Between a suspension spring and the forged seat below it goes a part that centres the spring and holds a plastic dust sleeve upright. Heights are from the seat's flat top face.

The seat's turned rim is 62.7 mm in diameter, has a 1 mm chamfer round its top edge and reaches down 3.5 mm; its underside is at −6.5 mm. The spring is 48 mm inside and 72 mm outside, with a ground end, and presses down with up to 8.8 kN. The dust sleeve is 44.3 mm across and stands on the seat. On two opposite sides it has springy barbs, 6 mm wide, from 5 to 8 mm, standing out by 0.75 mm.

The part is lifted off the seat by 20 mm during assembly and then dropped back. It lives in spray and salt. The product uses one, 60,000 a year.

The spring's force can go straight down into the forged seat, so this part is only squeezed, never bent, and 1 mm sheet is enough. It is drawn from DC01 in one piece and chromed.

A tube of 46.5 mm outside rises 35 mm from the flange. It centres the spring with 0.75 mm a side, and its 44.5 mm bore steadies the dust sleeve. The flange turns down into a skirt of 65 mm, whose 63 mm bore fits the seat's rim with 0.15 mm a side, so the part finds its place again after it has been lifted. The skirt ends level with the seat's underside.

Two windows, 8 mm wide and 4 mm high, catch the barbs. They are pierced last, since drawing would distort them. The bends have outside radii of 2 to 2.5 mm, to suit the sheet.

The part in FreeCAD (millimetres):

```python
"""Seat cup. The spring stands on its flange, z = 0, and holds it down on the seat, whose top face is at z = -1."""

import math

import FreeCAD as App
import Part
from FreeCAD import Vector

CUP_D, CUP_T, CUP_H, CUP_R, SKIRT_D, SKIRT_H, SKIRT_R = 46.5, 1, 35, 1, 65, 7.5, 2.5
WINDOW_W, WINDOW_H, WINDOW_R = 8, 4, 1  # two windows catch the dust sleeve
BARB_AT = 8
BARB_PLAY = 0.5
WINDOW_AT = BARB_AT + BARB_PLAY - WINDOW_H / 2 - CUP_T


def line(*points):
    return Part.makePolygon([Vector(x, 0, z) for x, z in points])


def arc(x, z, radius, start, end):
    angles = [math.radians(a) for a in (start, (start + end) / 2, end)]
    points = [Vector(x + radius * math.cos(a), 0, z + radius * math.sin(a)) for a in angles]
    return Part.Arc(*points).toShape()


cup_x = CUP_D / 2 + CUP_R
skirt_x = SKIRT_D / 2 - SKIRT_R

profile = Part.Wire([
    line(
        (CUP_D / 2 - CUP_T, CUP_R),
        (CUP_D / 2 - CUP_T, CUP_H),
        (CUP_D / 2, CUP_H),
        (CUP_D / 2, CUP_R),
    ),
    arc(cup_x, CUP_R, CUP_R, 180, 270),
    line((cup_x, 0), (skirt_x, 0)),
    arc(skirt_x, -SKIRT_R, SKIRT_R, 90, 0),
    line(
        (SKIRT_D / 2, -SKIRT_R),
        (SKIRT_D / 2, -SKIRT_H),
        (SKIRT_D / 2 - CUP_T, -SKIRT_H),
        (SKIRT_D / 2 - CUP_T, -SKIRT_R),
    ),
    arc(skirt_x, -SKIRT_R, SKIRT_R - CUP_T, 0, 90),
    line((skirt_x, -CUP_T), (cup_x, -CUP_T)),
    arc(cup_x, CUP_R, CUP_R + CUP_T, 270, 180),
])
shell = Part.Face(profile).revolve(Vector(0, 0, 0), Vector(0, 0, 1), 360)

windows = Part.makeBox(
    2 * CUP_D, WINDOW_W, WINDOW_H, Vector(-CUP_D, -WINDOW_W / 2, WINDOW_AT - WINDOW_H / 2)
)
windows = windows.makeFillet(WINDOW_R, [e for e in windows.Edges if e.BoundBox.XLength > CUP_D])

result = shell.cut(windows)
Part.show(result)
```
